A running robot needs a raised panel on its upper chest that carries a small loudspeaker and screens three openings.

Datum: midway between the hip axes, y aft, z up, in mm.

- Chest surface, as height: half width / depth behind / depth ahead. 415: 167/108/122; 470: 169/105/112; 520: 166/90/90; 558: 155/63/60; 580: 137/40/36; 592: 108/22/18. Sections are superellipses, exponent 3 falling to 2.5.
- Openings in the chest: three of 43 mm, 49 mm apart in a row. The middle one is centred on (0, −98, 521), facing forward and 30° up.
- Loudspeaker: 40 mm across, 6 mm deep, in the middle opening.
- Keep clear of the neck opening: 148 × 102 mm, corners 44 mm, centred at y −6.
- It carries only its own weight and the loudspeaker's, and its front shows no fasteners.
- 100 a year.

The panel has to follow a doubly curved chest on its back and look like part of it in front. I sinter it in PA12 powder, which needs no supports on either face, and paint it. It lies tilted by 35° in the powder to nest closely.

The front is the chest's own surface moved 7 mm forward and 2 mm up. At the grilles that makes the panel about 7 mm thick, and it thins toward the sides. The back stands off by 0.12 mm forward and 0.08 mm up, to leave room for the glue that holds it.

The outline widens from 144 mm at the bottom, at height 450, toward the shoulders, and is cut away round the neck. Each opening gets 32 holes of 3.4 mm in three rings. Behind the middle set, a 42 mm pocket centres the loudspeaker. Its floor is flat and the front is curved, so it leaves a little over 4 mm of grille in the middle and about 2.6 mm at the upper edge. The outer two sets let air into the chest.

CAD program (CadQuery, mm):

```python
"""Collar plate."""

import math
import cadquery as cq

Z = cq.Vector(0, 0, 1)
TORSO_ROWS = [(100, 120, 92, 100, 5), (160, 124, 94, 108, 4.6), (265, 135, 96, 117, 4), (322, 158, 102, 121, 3.1), (415, 167, 108, 122, 3),
              (470, 169, 105, 112, 2.9), (520, 166, 90, 90, 2.8), (558, 155, 63, 60, 2.7), (580, 137, 40, 36, 2.6), (592, 108, 22, 18, 2.5)]
COLLAR_OUTLINE = [(72, 450, 30), (97, 515, 100), (116, 610, 0)]
COLLAR_RISE = (0, -7, 2)
NECK_HOLE = (148, 102, 44)
NECK_HOLE_Y = -6
GRILLE = cq.Plane((0, -98, 521), (1, 0, 0), (0, -math.cos(math.radians(30)), math.sin(math.radians(30))))
GRILLE_PITCH, GRILLE_D, GRILLE_RINGS, GRILLE_HOLE, SPEAKER_SEAT = 49, 42, ((5.5, 6), (11.5, 10), (17.5, 16)), 3.4, 4.5


def section(x, y0, y1, z0, z1, above, below, mid):
    """A superellipse across X, widest at mid; above and below say how full its halves are (2: an ellipse)."""
    y, half, edges = (y0 + y1) / 2, (y1 - y0) / 2, []
    for high, power in ((z1 - mid, above), (z0 - mid, below)):
        turns = [k * math.pi / 400 for k in range(401)]
        rise = [abs(math.sin(t)) ** (2 / power) if 0 < k < 400 else 0 for k, t in enumerate(turns)]
        fine = [cq.Vector(x, y + half * math.copysign(abs(math.cos(t)) ** (2 / power), math.cos(t)), mid + high * r) for t, r in zip(turns, rise)]
        run = [0]
        for a, b in zip(fine, fine[1:]):
            run.append(run[-1] + (b - a).Length)
        points = [fine[0]]
        for k in range(1, 12):
            s = run[-1] * k / 12
            i = sum(r <= s for r in run) - 1
            points.append(fine[i] + (fine[i + 1] - fine[i]) * ((s - run[i]) / (run[i + 1] - run[i])))
        points.append(fine[-1])
        ways = [Z * math.copysign(run[-1] / 12, way * high) for way in (1, -1)]
        edges.append(cq.Edge.makeSpline(points, tangents=ways, parameters=list(range(13)), scale=False))
    return cq.Wire.assembleEdges(edges)


def lofted(rows, at, count=22):
    """A smooth solid through sections, taken at even steps on curves that never overshoot the rows."""
    steps = [math.hypot(b[0] - a[0], max(abs(v - u) for u, v in zip(a[1:5], b[1:5]))) for a, b in zip(rows, rows[1:])]
    rates = [[(v - u) / h for u, v in zip(a, b)] for a, b, h in zip(rows, rows[1:], steps)]
    slopes = [rates[0], *([2 * p * q / (p + q) if p * q > 0 else 0 for p, q in zip(a, b)] for a, b in zip(rates, rates[1:])), rates[-1]]
    wires = []
    for i in range(count):
        s, k = i * sum(steps) / (count - 1), 0
        while k < len(steps) - 1 and s > steps[k]:
            s, k = s - steps[k], k + 1
        t, h = s / steps[k], steps[k]
        row = [(1 + 2 * t) * (1 - t) ** 2 * a + t * (1 - t) ** 2 * h * p + t * t * (3 - 2 * t) * b + t * t * (t - 1) * h * q
               for a, b, p, q in zip(rows[k], rows[k + 1], slopes[k], slopes[k + 1])]
        wires.append(section(*row).moved(at))
    return cq.Solid.makeLoft(wires)


def upright(rows):
    """The body of upright rows."""
    laid = [(z, -half, half, -back, front, full, full, (front - back) / 2) for z, half, back, front, full in rows]
    return lofted(laid, cq.Location(cq.Plane((0, 0, 0), (0, 0, 1), (0, -1, 0))))


torso_skin = cq.Workplane(obj=upright(TORSO_ROWS))

corners = [(u, v) for u, v, _ in COLLAR_OUTLINE]
outline = (
    cq.Workplane("XZ", origin=(0, -22, 0))
    .polyline(corners + [(-u, v) for u, v in reversed(corners)])
    .close()
    .extrude(160)
)
for _, v, radius in COLLAR_OUTLINE:
    if radius:
        outline = outline.edges("|Y").filter(lambda e: abs(e.Center().z - v) < 0.1).fillet(radius)

neck_zone = (
    cq.Workplane("XY", origin=(0, NECK_HOLE_Y, 545))
    .rect(NECK_HOLE[0], NECK_HOLE[1])
    .extrude(90)
    .edges("|Z")
    .fillet(NECK_HOLE[2])
)

speaker_seat = cq.Workplane(GRILLE).workplane(offset=-25).circle(GRILLE_D / 2).extrude(25 - SPEAKER_SEAT)

grille_points = [
    (x + radius * math.cos(2 * math.pi * k / count), radius * math.sin(2 * math.pi * k / count))
    for x in (-GRILLE_PITCH, 0, GRILLE_PITCH)
    for radius, count in GRILLE_RINGS
    for k in range(count)
]
grille_holes = cq.Workplane(GRILLE).workplane(offset=-20).pushPoints(grille_points).circle(GRILLE_HOLE / 2).extrude(26)

plate = (
    torso_skin.translate(COLLAR_RISE)
    .intersect(outline)
    .cut(torso_skin.translate((0, -0.12, 0.08)))  # leaves room for the glue
    .cut(neck_zone)
    .cut(speaker_seat)
    .cut(grille_holes)
)

IN_POWDER = 35  # the result is turned by this from the brief's datum, for so the plate nests closest in the sinter bed

result = plate.rotate((0, 0, 0), (1, 0, 0), IN_POWDER)
```
